- A vehicle's rear axle rocks 5° either way on a fixed 50 mm ground pin. One bush sits in each end of the axle's pivot tube.
- Tube: 130 mm long, 70 mm outside, 58 mm bore.
- The tube turns between two steel plates whose faces are 150 mm apart, which leaves 10 mm at each end.
- A rubber V-ring for a 70 mm diameter must sit in that 10 mm and seal against the plate.
- Grease enters from the middle of the pin.
- Load on each bush: 5.5 kN of weight across the pin in normal work, 20 kN at worst, and 3.5 kN along it from driving and braking.
- Driving and braking push at the ground, 850 mm below the pin. The two bushes must also hold the 3.0 kN m by which this tips the axle.
- Slow movement, shocks, mud; greased by hand. 80 a year are needed.

Slow rocking under shock, with hand greasing, suits phosphor bronze. Eighty a year are turned from cored bar, which saves drilling out the middle.

The sleeve goes 45 mm into the tube. The weight alone is then 5.5 kN / (50 × 45) = 2.4 MPa, and at worst 8.9 MPa. The sleeves' middles are 85 mm apart, so the tipping puts another 3.0 kN m / 0.085 m = 35 kN on each, with the weight on one and against it on the other. The harder pressed one bears 18 MPa on average in normal work, and 24 MPa if the worst weight comes at the same time. Phosphor bronze takes some 28 MPa at such slow rocking, so the length holds, but with little to spare. Two such sleeves leave 40 mm between them in the tube, a chamber that fills with grease from the pin and feeds both.

A flange takes the thrust: 3.5 kN on about 1,700 mm² is 2 MPa. It is 9.5 mm thick, so 0.5 mm of play stays at each end, and its 70 mm diameter is the seat for the V-ring.

The outside is 58.09 mm for a press fit. Pressing closes the bore by about 0.07 mm, so it is turned to 50.15 and ends at 50.08. Chamfers at the inner end lead the bush into the tube.

CAD program (CadQuery, mm):

```python
"""Rock bush. Its bore closes by about 0.07 when it is pressed in. Grease comes from the room between the two bushes; the flange runs on the bare steel of the plate beside it."""

import cadquery as cq

ROCK_PIN = 50
ROCK_BUSH = 58
ROCK_BUSH_LEN = 45
ROCK_THRUST = 9.5
ROCK_BOSS = 70


def turn(*profile):
    """Revolves (diameter, z) about z."""
    points = [(diameter / 2, z) for diameter, z in profile]
    return cq.Workplane("XZ").polyline(points).close().revolve(360, (0, 0, 0), (0, 1, 0))


outside, bore = ROCK_BUSH + 0.09, ROCK_PIN + 0.15
result = turn(
    (bore + 2, ROCK_THRUST), (ROCK_BOSS, ROCK_THRUST), (ROCK_BOSS, 0), (outside, 0),
    (outside, 1 - ROCK_BUSH_LEN), (outside - 1, -ROCK_BUSH_LEN), (bore + 1, -ROCK_BUSH_LEN),
    (bore, 0.5 - ROCK_BUSH_LEN), (bore, ROCK_THRUST - 1),
)
```
